Design the link between the shoulder and the elbow of a surgical robot's arm. At each end it receives a metal fitting with a round stub, 80.5 mm across and 22 mm long, behind a shoulder 88 mm across. The shoulders are 235.2 mm apart. Each stub has a 4 mm dowel hole, 11 mm from its shoulder. The two dowels must lie on one line along the link, because they keep the two joint axes parallel. Three loose cable cores pass through the middle. The worst load is 270 N m, in bending or in twist, when a joint's brake drops on the moving arm and slips. The drill at the arm's end must stay within 1 mm, so stiffness counts, and so does mass, because the shoulder lifts this part. It is in view and is wiped with disinfectant. 200 a year.

Bending and twist together, at low mass, call for a thin round tube. Drawn 6061-T6 of 86 x 3 mm has an 80 mm bore, just under the stubs, so only the ends need machining.

Each end is bored to 80.6 mm for 23 mm. That leaves a glue line of 0.1 mm on the diameter and 1 mm of room beyond the stub. The wall there is 2.7 mm. With a section modulus of 14,270 mm³, 270 N m gives 18.9 MPa, or about 57 at the edge of a dowel hole, so the diameter is there for stiffness. In twist, the glued area of 5,570 mm² at 40.3 mm radius sees 1.2 MPa.

The two 4 mm holes are reamed in one jig, 11 mm from each end and on one line. The dowels set the angle while the glue cures. The bores have lead-in chamfers, and the tube is anodised against disinfectant.

CAD program (build123d, mm):

```python
"""Upper tube."""

import functools
import math
from collections import namedtuple
from build123d import *

LEAD = 0.5  # lead-in chamfer of bores and spigots
PITCH = {2: 0.4, 2.5: 0.45, 3: 0.5, 4: 0.7, 5: 0.8, 6: 1, 8: 1.25, 10: 1.5, 12: 1.75}
UPPER_ARM, FOREARM = 425, 392.2
WRIST_PITCH = 99.7
BAND_WALL = 1.5
BOARD = 1.6
PLUG_GAP = 2  # between the encoder rings and the board, for the readers


class Large:
    """J1 to J3. z runs from the seam at the output to the cap; the neck points along +x."""
    name = "Large"
    body, neck, axis, reach, blend = 118, 116, 63.4, 74.4, 8
    rim, cap_top, cap_crown, cap_edge, cap_wall, cap_bead = 102, 132, 113, 10, 2.4, 5
    cap_slope, cap_angles, scallop = 4, (48, 126, -126, -48), 8
    band, slide = 14, 2.5
    foam, slide_ring = (2, 1.3), 1.5  # the foam ring, free and fitted, presses the slide ring onto the housing
    socket, socket_depth, socket_play, throat = 104, 12, 0.08, 100
    radial, radial_count = (4, 12), 10  # under the band
    web, dish, pilot, out_circle, out_screw, out_count = 6, 86, 32, 48, (8, 16), 8  # output flange
    gear, race, spline, gear_flange, gear_back = 107, 86, 66, 22, 34  # strain wave gear of size 25
    gear_circle, gear_screw, gear_count, wave_width, gear_pilot = 96, (5, 25), 10, 13, 80
    plate, bearing, bearing_name, ring, seal = 5, (25, 37, 7), "6805", 1.9, (32, 4)
    stator, stack, winding, rotor = (85, 53), (51, 69), 4, (52, 28)
    floor, register, room, rear_plate, rear_seat = 76, 82, 110, 106, 71.5
    preload_strip, preload_waves, preload_force = 0.45, 4, 195  # the bearings' wave spring holds the rotor against the wave generator's thrust
    shaft_end, shaft_bore, shaft_top, flat, tube = 22, 19, 98, 0.4, (17, 2)
    inner_seal = 21, 29, 4  # in the output flange, on the rotor shaft's nose: bore, outside, width
    star, star_root, star_at, star_thick, spoke, spokes = 56, 38, 84, 2, 3.5, 12
    clutch = 36, 0.8, 1.7, 1.3  # disc spring: across, thick, free, fitted; 380 N
    washer, land = 2, 2  # the star wheel slips between two such lands at 1.6 N m if oily (friction 0.12) and 2.7 if dry (0.2): 162 to 270 N m at the joint
    pin, pin_circle, brake_angle, coil, brake_foot, brake_screw = 4, 50, 180, 12, (37, 19, 2), (3, 8)
    encoder, inner_encoder = 36, 25
    spacer, spacer_flats, spacer_circle, spacer_length = 3, 5.5, 96, (25, 15)
    board, board_hole, lead_hole, lead_angle = 104, 16, (36, 7), 90
    window = (45, 22, 55, 94)  # the harness's way from the neck: inner x, width, from z, to z
    core, riser, bus_at = 2.1, 48.5, (22.5, 36)  # the bus's cores, where leads rise past the board, and where its two plugs stand
    bus_plug, motor_plug, brake_plug = (8, 16, 13), (8, 13, 12), (5, 7, 7)
    wire, bus_amps, power_pin = 2, 15, (1.5, 4.2)  # the motor's leads, and the pins' holes and pitch
    rated, peak, gear_grams, stator_grams, rotor_grams = 108, 150, (680, 430, 170), 440, 150
    gear_name = "strain wave reducer size 25, ratio 101, hollow, with crossed roller bearing"
    motor_name = "frameless servo motor 85 x 18, three-phase 48 V, 1.6 N m rated, 4.5 N m peak"
    brake_name = "pin brake solenoid 12 V 3 W, spring applied, 1.6 N m at the star wheel"


class Small:
    """J4 to J6."""
    name = "Small"
    body, neck, axis, reach, blend = 76, 75, 52, WRIST_PITCH - 52, 5
    rim, cap_top, cap_crown, cap_edge, cap_wall, cap_bead = 76.5, 107, 73, 7, 2, 3.5
    cap_slope, cap_angles, scallop = 0, (60, 180, -60), 6.5
    band, slide = 9, 1
    foam, slide_ring = (1.5, 1), 0.5
    socket, socket_depth, socket_play, throat = 66, 8, 0.06, 62
    radial, radial_count = (2.5, 8), 8  # under the band
    web, dish, pilot, out_circle, out_screw, out_count = 3.5, 54, 23, 33, (4, 10), 8  # output flange
    gear, race, spline, gear_flange, gear_back = 69, 54, 40, 16, 24  # strain wave gear of size 14
    gear_circle, gear_screw, gear_count, wave_width, gear_pilot = 61, (3, 18), 8, 9, 52
    plate, bearing, bearing_name, ring, seal = 4, (17, 26, 5), "6803", 1.45, (23, 3)
    stator, stack, winding, rotor = (50, 31), (38, 52), 3.5, (30, 19.5)
    floor, register, room, rear_plate, rear_seat = 58, 47, 69, 66, 54.5
    preload_strip, preload_waves, preload_force = 0.4, 3, 95
    shaft_end, shaft_bore, shaft_top, flat, tube = 15, 12, 74, 0.4, (10, 1.5)
    inner_seal = 14, 20, 3
    star, star_root, star_at, star_thick, spoke, spokes = 35, 26, 64, 1.5, 2.5, 10
    clutch = 24, 0.5, 1, 0.8  # 104 N
    washer, land = 1.5, 1.5  # 0.29 to 0.49 N m: 30 to 49 N m at the joint
    pin, pin_circle, brake_angle, coil, brake_foot, brake_screw = 3, 32, 120, 8, (25, 13, 1.5), (2, 5)
    encoder, inner_encoder = 23, 16.5
    spacer, spacer_flats, spacer_circle, spacer_length = 2.5, 4.5, 59, (20, 15)
    board, board_hole, lead_hole, lead_angle = 66, 9, (21, 4), -120
    window = (27, 14, 45, 72)
    core, riser, bus_at = 1.8, 30, (18.5, 20.5)
    bus_plug, motor_plug, brake_plug = (6, 12, 12), (6, 10, 9), (4, 6, 6)
    wire, bus_amps, power_pin = 1.2, 13, (1.3, 3.3)
    rated, peak, gear_grams, stator_grams, rotor_grams = 11, 28, (210, 110, 45), 120, 40
    gear_name = "strain wave reducer size 14, ratio 101, hollow, with crossed roller bearing"
    motor_name = "frameless servo motor 50 x 14, three-phase 48 V, 0.4 N m rated, 1.1 N m peak"
    brake_name = "pin brake solenoid 12 V 2 W, spring applied, 0.29 N m at the star wheel"


class ElbowNeck(Large):
    """The elbow's narrower neck, which takes the forearm."""
    name = "Elbow"
    neck, reach = 95, 77
    socket, throat, dish = 83, 79, 65


RING_LIP = 1.5
for s in (Large, Small, ElbowNeck):
    s.groove, s.groove_length, s.nose = s.neck - 2 * BAND_WALL, s.band - s.slide, s.foam[1] + s.slide_ring
    s.band_bore = round(s.groove * 0.978, 1)  # the band is stretched into its groove
    s.gear_face, s.gear_seat = s.slide + 0.5, s.gear_back + s.plate
    s.plate_top = s.floor + s.plate
    s.board_at = s.plate_top + s.spacer_length[0]
    s.cap_seat = s.board_at + BOARD + s.spacer_length[1]
    s.ring_top, s.shaft_tip = s.board_at - PLUG_GAP, s.gear_back - 0.5 - s.wave_width
    s.tube_end, s.clutch_seat, s.bend = s.ring_top - RING_LIP, s.star_at - s.washer, 3 * s.core + 0.5
    s.pilot_top = s.shaft_tip - 1.5
    s.seal_floor = s.pilot_top - s.inner_seal[2]
    s.shaft_nose, s.spring_seat = s.seal_floor + 1, s.star_at + s.star_thick + s.washer
UPPER_TUBE, FORE_TUBE, TUBE_WALL, TUBE_LAP, TUBE_SKIM = 86, 75, 3, 22, 0.3
TUBE_PIN, UPPER_PIN_ANGLE, FORE_PIN_ANGLE = (4, 6), 180, 270  # a dowel at each end of a tube clocks its fitting
UPPER_FLARE, ELBOW_FLARE, WRIST_FLARE = (3, 15), (1.5, 9), (2, 0)  # rim and cone of each tube fitting
UPPER_SPAN, FORE_SPAN = UPPER_ARM - 2 * Large.reach, FOREARM - ElbowNeck.reach - Small.reach
UPPER_LENGTH = UPPER_SPAN - 2 * (Large.slide + sum(UPPER_FLARE))
FORE_LENGTH = FORE_SPAN - Large.slide - sum(ELBOW_FLARE) - Small.slide - sum(WRIST_FLARE)
Bore = namedtuple("Bore", "at d depth tap sink ream blind", defaults=(0, 0, False, False))  # it runs along -z of at


def reamed(at, d, depth, blind=False):
    return Bore(at, d, depth, ream=True, blind=blind)


def drill_depth(hole):
    """How far the drill's full diameter goes."""
    if not hole.blind:
        return hole.depth
    return hole.depth + (2.5 * PITCH[hole.tap] if hole.tap else 0.5 if hole.ream else 0)


def chamfered(points):
    """The corners (r, z) of a profile, with those that are given as (r, z, chamfer) broken."""
    out = []
    for k, (r, z, *size) in enumerate(points):
        for other in (points[k - 1], points[(k + 1) % len(points)]) if size else ():
            far = math.hypot(other[0] - r, other[1] - z)
            out.append((r + (other[0] - r) * size[0] / far, z + (other[1] - z) * size[0] / far))
        out += [] if size else [(r, z)]
    return [p for k, p in enumerate(out) if math.dist(p, out[k - 1]) > 1e-6]


def profile(points):
    """A half section in the XZ plane, to be revolved about Z."""
    with BuildSketch(Plane.XZ) as sketch:
        with BuildLine():
            Polyline(*chamfered(points), close=True)
        make_face()
    return sketch.sketch


@functools.cache
def cutter(d, depth, tap, sink, ream, blind):
    """What a drill, with its tap, reamer or countersink, takes away."""
    r, end = (tap or d) / 2, drill_depth(Bore(None, d, depth, tap, sink, ream, blind))
    core = (d - 0.2 * ream) / 2
    mouth = [(sink / 2, 1), (sink / 2, 0), (r, r - sink / 2)] if sink else [(r, 1 - blind)]
    tip = [(core, -depth), (core, -end), (0, -end - core * math.tan(math.radians(31)))] if blind else [(0, -depth)]
    wire = Wire.make_polygon([(x, 0, z) for x, z in chamfered([(0, mouth[0][1]), *mouth, (r, -depth), *tip])])
    return Solid.revolve(Face(wire), 360, Axis.Z)


def drill(holes):
    for hole in holes:
        add(cutter(*hole[1:]).moved(hole.at), clean=False, mode=Mode.SUBTRACT)


def tube_seat(tube):
    """The radius to which a tube's ends are bored."""
    return tube / 2 - TUBE_WALL + TUBE_SKIM


def tube_pin(r, z, angle):
    return Rot(0, 0, angle) * Pos(r, 0, z) * Rot(0, 90, 0)


TUBES = {"upper": (UPPER_TUBE, UPPER_LENGTH, UPPER_PIN_ANGLE), "fore": (FORE_TUBE, FORE_LENGTH, FORE_PIN_ANGLE)}


def tube_profile(kind):
    size, length, _ = TUBES[kind]
    out, seat, deep = size / 2, tube_seat(size), TUBE_LAP + 1
    return [(seat, 0, LEAD), (out, 0, 0.3), (out, length, 0.3), (seat, length, LEAD), (seat, length - deep), (out - TUBE_WALL, length - deep), (out - TUBE_WALL, deep), (seat, deep)]


def tube_holes(kind):
    """Both dowels stand on one line, which keeps the joints at the tube's ends parallel."""
    size, length, angle = TUBES[kind]
    return [reamed(tube_pin(size / 2, z, angle), TUBE_PIN[0], TUBE_WALL + 0.3) for z in (TUBE_LAP / 2, length - TUBE_LAP / 2)]


kind = "upper"
points = tube_profile(kind)
holes = tube_holes(kind)

with BuildPart() as part:
    revolve(profile(points), Axis.Z)
    if holes:
        drill(holes)

result = part.part
```
